In the middle of a drone's body, the 75 V supply is shared among six arms by two copper rings and six fuses, which stand on brass pillars. Design the base that holds the pillars and insulates them from the aluminium floor. The pillars have M5 studs 8 mm long. From the centre, six stand at 28 mm, six at 58 mm and six at 84 mm, all at 0, 60, 120, 180, 240 and 300 degrees, and one more at 84 mm and 252 degrees. The floor has 4.5 mm holes at 48 mm radius, at 30, 150, 210 and 330 degrees. Neighbouring units leave a 95 mm radius free. The rings carry 240 A in hover, and the base must stay firm when they warm up and shake. Fifty a year.

The base has to insulate and hold nineteen threads that are tightened hard, without creeping when warm. Phenolic laminate does both and needs no mould. The disc is drilled, tapped and milled out of 12 mm plate.

Its diameter is 188 mm. That leaves 7.5 mm of material outside the outer threads and stays within the free radius.

The threads are blind. They are 8.5 mm deep for the 8 mm studs, and their core holes end at 10 mm. So 2 mm of laminate stays between each hole and the floor, and no stud can touch the aluminium. Four 4.5 mm through holes match the floor. They lie halfway between the spokes of pillars, where there is room for a nut and a spanner.

The model, in build123d:

```python
"""Bus carrier."""

import math
from build123d import *

CLEAR = {3: 3.4, 4: 4.5, 5: 5.5, 6: 6.6, 8: 9}
PITCH = {3: 0.5, 4: 0.7, 5: 0.8, 6: 1, 8: 1.25}
ARM_ANGLES = (0, 60, 120, 180, 240, 300)
CARRIER_D, CARRIER_T, CARRIER_SCREW_R, CARRIER_SCREW_ANGLES = 188, 12, 48, (30, 150, 210, 330)
PLUS_R = 28
FUSE_R = 58
MINUS_R = 84
PILLAR_STUD = 8
RETURN_ANGLE = 252


def bar(a, b, d):
    return Solid.make_cylinder(d / 2, (Vector(b) - Vector(a)).length, Plane(a, z_dir=Vector(b) - Vector(a)))


def rod(a, b, d):
    add(bar(a, b, d))


def holes(spots, z0, z1, d):
    add([bar((x, y, z0), (x, y, z1), d) for x, y in spots], mode=Mode.SUBTRACT)


def tapped(mouths, way, d, depth):
    """Blind threads, and the core holes that run on under them."""
    for across, deep in ((d, depth), (round(d - PITCH[d], 1), depth + 1.5 * PITCH[d] + 0.3)):
        add([bar(mouth, Vector(mouth) + Vector(way) * deep, across) for mouth in mouths], mode=Mode.SUBTRACT)


def polar(r, angle):
    return r * math.cos(math.radians(angle)), r * math.sin(math.radians(angle))


def carrier_screws():
    return [polar(CARRIER_SCREW_R, a) for a in CARRIER_SCREW_ANGLES]


def bus_spots(r):
    return [polar(r, a) for a in ARM_ANGLES]


def minus_spots():
    return bus_spots(MINUS_R) + [polar(MINUS_R, RETURN_ANGLE)]


def pillar_spots():
    return bus_spots(PLUS_R) + bus_spots(FUSE_R) + minus_spots()


with BuildPart() as carrier:
    rod((0, 0, 0), (0, 0, CARRIER_T), CARRIER_D)
    holes(carrier_screws(), 0, CARRIER_T, CLEAR[4])
    tapped([(x, y, CARRIER_T) for x, y in pillar_spots()], (0, 0, -1), 5, PILLAR_STUD + 0.5)

result = carrier.part
```
